On a machine with an upright housing and an overhanging canopy, this piece closes the left side of both. Heights count from the table, depths from the front wall's face, and widths from the machine's left outer face. The housing runs back 335 mm. The canopy's underside is at 823 mm and a plastic roof, with 30 mm rear corner radii, sits at 983 mm. The canopy's curved front skin ends 325 mm before the wall. At the rear, a 40 mm square post starts 50 mm in and ends 1.5 mm before the rear plane; a removable rear cover starts 61 mm in. Half the canopy's sheet, lights and diffuser, about 60 N, hangs on this piece 220 mm before the wall. A curved trim strip will follow its edge under the canopy. Indoors; 200 a year.

One sheet covers housing and canopy, so no seam crosses the place where the canopy hangs. It is 1.5 mm DC01, laser-cut, with only its rear corner rolled, then welded in and powder coated with the housing.

The canopy part is 160 mm high and acts as a deep bracket. Its moment at the wall is 60 x 220 = 13,200 N mm, and 1.5 x 160²/6 = 6,400 mm³ takes that at 2 MPa. The inner corner below it has a 135 mm radius, which avoids a notch there and gives the trim strip an even curve.

At the rear the sheet turns through a 30 mm outer radius, in line with the roof's corner. It ends 60 mm in, which laps the post by 10 mm for the weld and leaves 1 mm to the rear cover.

The model, in build123d:

```python
"""Left side. x runs to the right of the machine's middle, so its left outer face is at -550; y runs back from the front wall's face; z runs up from the floor, with the table at 792."""

from build123d import *

SHEET = 1.5
HALF = 550
REAR = 335
DECK_Z = 792
SOFFIT_Z = 1615
EAVE_Z = 1775
FASCIA_END = -325
REAR_CORNER = 30
CHEEK_R = 135
HATCH_X = 489
AXES = {"X": Vector(1, 0, 0), "Y": Vector(0, 1, 0), "Z": Vector(0, 0, 1)}


def outline(corners):
    """A polygon; a third number rounds that corner."""
    area = sum(a[0] * b[1] - a[1] * b[0] for a, b in zip(corners, corners[1:] + corners[:1]))
    with BuildSketch() as sketch:
        Polygon(*[c[:2] for c in (corners if area > 0 else corners[::-1])], align=None)
        for radius in sorted({c[2] for c in corners if len(c) > 2}):
            fillet([sketch.vertices().sort_by_distance((*c[:2], 0))[0] for c in corners if c[2:] == (radius,)], radius)
    return sketch.sketch


def folded(line, t=SHEET):
    """The section of a sheet that lies left of the line. Bends have an inner radius of t; a third number gives another outer radius."""
    points = [Vector(*p[:2]) for p in line]
    lefts = [AXES["Z"].cross((b - a).normalized()) for a, b in zip(points, points[1:])]
    near, far = [], []
    for given, p, before, after in zip(line, points, lefts[:1] + lefts, lefts + lefts[-1:]):
        q = p + (before + after) * (t / (1 + before.dot(after)))
        turn, outer = before.cross(after).Z, given[2] if len(given) > 2 else 2 * t
        radii = [(), ()] if abs(turn) < 1e-9 else [(outer,), (outer - t,)][:: 1 if turn > 0 else -1]
        near.append((p.X, p.Y, *radii[0]))
        far.append((q.X, q.Y, *radii[1]))
    return outline(near + far[::-1])


def prism(sketch, axis, span, mode=Mode.ADD):
    plane = {"X": Plane.YZ.offset(span[0]), "Y": Plane.XZ.offset(-span[0]), "Z": Plane.XY.offset(span[0])}[axis]
    extrude(plane * sketch, amount=span[1] - span[0], dir=AXES[axis], mode=mode)


side = -1

bend_y = REAR - REAR_CORNER - 10
with BuildPart() as sheet:
    prism(outline([(0, DECK_Z), (bend_y, DECK_Z), (bend_y, EAVE_Z), (FASCIA_END, EAVE_Z), (FASCIA_END, SOFFIT_Z), (0, SOFFIT_Z, CHEEK_R)]), "X", (side * HALF, side * (HALF - SHEET)))
    prism(folded([(side * HALF, bend_y), (side * HALF, REAR, REAR_CORNER), (side * (HATCH_X + 1), REAR)][::side]), "Z", (DECK_Z, EAVE_Z))

result = sheet.part
```
